A digital syringe can repeat a set dose: this part travels along a screw and, when swung in, blocks the plunger's slide. All heights are from the screw's axis.

- Screw: steel, 4 mm with 1.2 mm pitch, so that one turn shifts the part by 0.5 µL of dose.
- Rail: PBT with 30% glass fibre, 2 mm wide, parallel to the screw, from 3 to 4.7 mm below the axis. It stops the part turning with the screw, and swings it 20° forward about the axis.
- Slide: 2 mm thick, its near face 1 mm in front of the axis and its lower edge 5.2 mm above. A dog on it hangs down to 3.1 mm above the axis. At rest the part clears the dog; swung in, it blocks it in both directions without touching the slide's edge.
- Between the rail's end lugs 67 mm is free, of which 59 mm must remain as travel.
- The dog pushes along the screw with 5 N.
- The floor is 5.8 mm below the axis.
- No grease. 2,000 a year.

The part is a nut with a blade above and a fork below. Acetal runs dry on the steel screw and on the rail, and the thread is moulded on a core that unscrews.

The nut is 7 mm long, which gives nearly six turns of thread and leaves 60 mm of travel. Its wall outside the 4 mm thread is 0.8 mm.

The blade reaches 4.9 mm above the axis. At rest its front is 0.5 mm from the dog. Swung through 20°, it covers about 1.1 mm of the dog's 2 mm thickness and passes 0.35 mm under the slide's edge. It is 2.5 mm thick along the screw. With 5 N at its tip, 2.1 mm above the nut, the root sees 10.5 N mm on 2.2 mm³, about 5 MPa, so it hardly bends.

The fork's two prongs stand 2.2 mm apart over the 2 mm rail and overlap it by 1 mm. The block can slide freely, yet follows each swing of the rail wherever the screw has put it.

CAD program (CadQuery, mm):

```python
"""Stop block. A nut on the lead screw, with the blade above and a fork over the rail below.
Z is the screw's axis, Y points up and -X forward, to the slide."""

import cadquery as cq

LEAD_D = 4
BLOCK_L = 7
BLADE = (3, 5.5)
HUB_R = 2.8

blade = (
    cq.Workplane("XY", origin=(0, 0, BLADE[0]))
    .polyline([(-2, 0), (-2, -4), (-1.1, -4), (-1.1, -2.85), (1.1, -2.85), (1.1, -4), (2, -4), (2, 0), (1.4, 4.9), (-0.5, 4.9), (-0.5, 0)])
    .close()
    .extrude(BLADE[1] - BLADE[0])
)

hub = (
    cq.Workplane("XZ")
    .polyline([(0, 0), (HUB_R - 0.1, 0), (HUB_R, BLADE[0]), (HUB_R, BLADE[1]), (HUB_R - 0.05, BLOCK_L), (0, BLOCK_L)])
    .close()
    .revolve(360, (0, 0, 0), (0, 1, 0))
)

bore = cq.Workplane("XY").circle(LEAD_D / 2).extrude(BLOCK_L)

result = blade.union(hub).cut(bore)
```
